A drone's battery has 36 round cells standing in a 6 × 6 square at 22.8 mm pitch. We need the piece that fixes their ends. One goes at the bottom and one at the top, so 60 a year, and I want a single part number.

Each cell is 21.5 mm across, 70.2 mm long and 70 g. Its plus pole is a cap 10 mm across and 0.8 mm high; the shoulder round that cap is at minus potential. Copper plates lie flat across the cell ends and are welded to them. They must touch the poles, never that shoulder.

Count rows 0 to 5 along y, from the pack's centre as datum. For x > 0, plus is up in rows 1, 3 and 5; for x < 0, in rows 0, 2 and 4. The other cells stand with plus down.

Four posts on the x and y axes have their inner faces 69.6 mm from the centre. A hard landing at 3 g loads the pack with 74 N sideways.

The danger here is a short circuit between a cell's shoulder and the copper plate. The holder puts a lip 0.8 mm thick between them, as high as the pole's cap, so that cap and lip end in one plane and the plate lies flat. The lip's hole is 12 mm, 1 mm clear of the cap all round. Where the minus end faces the plate, the full bore runs through.

Turned over about x, each row takes the place of one with the opposite polarity. The lips then fall on the plus poles at the top as well, and one part serves both ends.

PA12 insulates, and powder printing makes the thin webs without a mould. The bores are 21.8 mm, which leaves 0.3 mm for glue and 1 mm of wall between cells. The plate is 138.4 mm square, just inside the posts, and 7 mm high. Between the cells, 25 holes of 8 mm save weight.

The model, in FreeCAD:

```python
"""Cell holder. A lip lies between each plus pole's shoulder and the bus plate; the upper holder is the lower one turned over."""

import FreeCAD as App
import Part
from FreeCAD import Vector

GLUE_GAP = 0.3
CELL_D = 21.5
CELL_PITCH = 22.8
CELL_ROWS = 6
HOLDER_H = 7
CELL_CAP_H = 0.8
HOLDER_LIP_D = 12
PACK_HALF = CELL_PITCH * (CELL_ROWS - 1) / 2 + 12.2


def barrel(d, z0, z1, at):
    return [Part.makeCylinder(d / 2, z1 - z0, Vector(x, y, z0)) for x, y in at]


CELLS = [(CELL_PITCH * (i - (CELL_ROWS - 1) / 2), CELL_PITCH * (j - (CELL_ROWS - 1) / 2)) for i in range(CELL_ROWS) for j in range(CELL_ROWS)]


def upright(x, y):
    """Twelve groups of three cells run up one half of the pack and back down the other, each the other way up."""
    return (round(y / CELL_PITCH + 2.5) + (x < 0)) % 2


holder = Part.makeBox(2 * PACK_HALF, 2 * PACK_HALF, HOLDER_H, Vector(-PACK_HALF, -PACK_HALF, 0))
holder = holder.makeFillet(12, [e for e in holder.Edges if e.BoundBox.ZLength > HOLDER_H / 2])
holder = holder.cut(barrel(CELL_D + GLUE_GAP, 0, HOLDER_H, [cell for cell in CELLS if upright(*cell)]))
holder = holder.cut(barrel(CELL_D + GLUE_GAP, CELL_CAP_H, HOLDER_H, [cell for cell in CELLS if not upright(*cell)]))
holder = holder.cut(barrel(HOLDER_LIP_D, 0, CELL_CAP_H, [cell for cell in CELLS if not upright(*cell)]))
holder = holder.cut(barrel(8, 0, HOLDER_H, [(x + CELL_PITCH / 2, y + CELL_PITCH / 2) for x, y in CELLS if max(x, y) < 2 * CELL_PITCH]))

result = holder.removeSplitter()
Part.show(result)
```
